The right side of a coil inserting machine has a folding guard door with two windowed leaves. This is the rear leaf: it hangs on the body and carries the front leaf. The datum is the fold's hinge axis and the opening's lower edge; x runs to the rear.

- The opening is 839 mm high and ends at x = 552 mm.
- Hinge axes: x = 0 and 551 mm. Hinge middles are 145 and 690 mm up. Each hinge takes two M5 screws in this leaf, 36 mm apart and 17 mm from its axis.
- Window pane: 436 x 717 x 5 mm, centred at x = 267 mm, 421.5 mm up, fitted from inside. Its fixing studs end 13 mm behind the leaf's skin.
- Load: a front leaf of 6 kg, centred 235 mm beyond the fold, with the door straight out.
- Opened by hand, indoors. 60 a year.

I fold the leaf from 2.28 mm DC01 sheet, cut by laser, as a shallow pan of 547 x 833 mm. That leaves 3 mm to the opening and 2 mm to each hinge axis. The flanges stiffen the frame that remains round the window. At 16 mm deep they also hide the pane's studs, which end 2.28 + 13 = 15.3 mm behind the outer face.

The window is 388 x 669 mm, so the pane laps the sheet by 24 mm all round, and the strips beside it still have room for the hinge nuts.

With the door straight out, this leaf also weighs about 6 kg, and the upper body hinge is pulled with (6 x 275 + 6 x 786) x 9.81 / 545 = 115 N. The sheet alone would hold fewer than three turns of an M5 thread, so eight 7 mm holes locate weld nuts. The window's outer edge is broken by 0.3 mm for the hands. The leaf is powder-coated after welding.

The part in CadQuery (millimetres):

```python
"""Right rear leaf. x = 0 is the fold's hinge axis; y = 0 is the leaf's lower edge, 3 mm above the opening's."""

import cadquery as cq
import math


def both(half, middle=0):
    return middle - half, middle + half


SHEET = 2.28
EDGE_BREAK = 0.3  # on cut edges that a hand meets
DOOR_H = 833
DOOR_DEPTH = 16
HINGE_GAP = 2
REAR_HINGE_X = 551
DOOR_HINGE_Y = (142, 687)
HINGE_HOLE_X = 17
HINGE_HOLE_Y = 18
WELD_NUT_HOLE = 7  # DIN 929 M5
WINDOW_LOW = 84
WINDOW_HIGH = 753
REAR_WINDOW = [(73, WINDOW_LOW), (461, WINDOW_LOW), (461, WINDOW_HIGH), (73, WINDOW_HIGH)]
REAR_LEAF = [(HINGE_GAP, 0), (REAR_HINGE_X - HINGE_GAP, 0), (REAR_HINGE_X - HINGE_GAP, DOOR_H), (HINGE_GAP, DOOR_H)]


def pan(corners, t, depth):
    """Sheet with its outer face on z = 0 and a flange folded down from each edge; the corners are relieved."""
    (x0, y0), (x1, y1) = corners[0], corners[2]
    x0, y0, x1, y1 = x0 + 2 * t, y0 + 2 * t, x1 - 2 * t, y1 - 2 * t
    flat = [(x0, y0), (x1, y0), (x1, y1), (x0, y1)]
    body = cq.Workplane("XY").polyline(flat).close().extrude(-t)
    s = math.sqrt(0.5)
    for k in range(len(flat)):
        start, end = cq.Vector(*flat[k - 1]), cq.Vector(*flat[k])
        along = end - start
        edge = cq.Workplane(cq.Plane(origin=end, xDir=along.cross(cq.Vector(0, 0, 1)), normal=start - end))
        flange = (
            edge.moveTo(-0.5, 0)
            .lineTo(0, 0)
            .threePointArc((2 * t * s, 2 * t * (s - 1)), (2 * t, -2 * t))
            .lineTo(2 * t, -depth)
            .lineTo(t, -depth)
            .lineTo(t, -2 * t)
            .threePointArc((t * s, t * (s - 2)), (0, -t))
            .lineTo(-0.5, -t)
            .close()
            .extrude(along.Length)
        )
        lip = (
            edge.workplane(offset=0.2 - t)
            .polyline([(t, -depth), (2 * t, -depth), (2 * t, -2.5 * t), (t, -2.5 * t)])
            .close()
            .extrude(along.Length + 2 * (t - 0.2))
        )
        body = body.union(flange).union(lip)
    return body


def hinge_holes(x, ys):
    return [(x, y) for middle in ys for y in both(HINGE_HOLE_Y, middle)]


def make_right_rear_leaf():
    window = cq.Workplane("XY").polyline(REAR_WINDOW).close().extrude(-SHEET).edges("|Z").fillet(3)
    (x0, y0), (x1, y1) = REAR_WINDOW[0], REAR_WINDOW[2]
    return (
        pan(REAR_LEAF, SHEET, DOOR_DEPTH)
        .cut(window)
        .edges(cq.selectors.BoxSelector((x0 - 1, y0 - 1, -0.1), (x1 + 1, y1 + 1, 0.1), boundingbox=True))
        .chamfer(EDGE_BREAK)
        .faces(">Z")
        .workplane(origin=(0, 0, 0))
        .pushPoints(hinge_holes(HINGE_HOLE_X, DOOR_HINGE_Y) + hinge_holes(REAR_HINGE_X - HINGE_HOLE_X, DOOR_HINGE_Y))
        .hole(WELD_NUT_HOLE)
    )


result = make_right_rear_leaf()
```
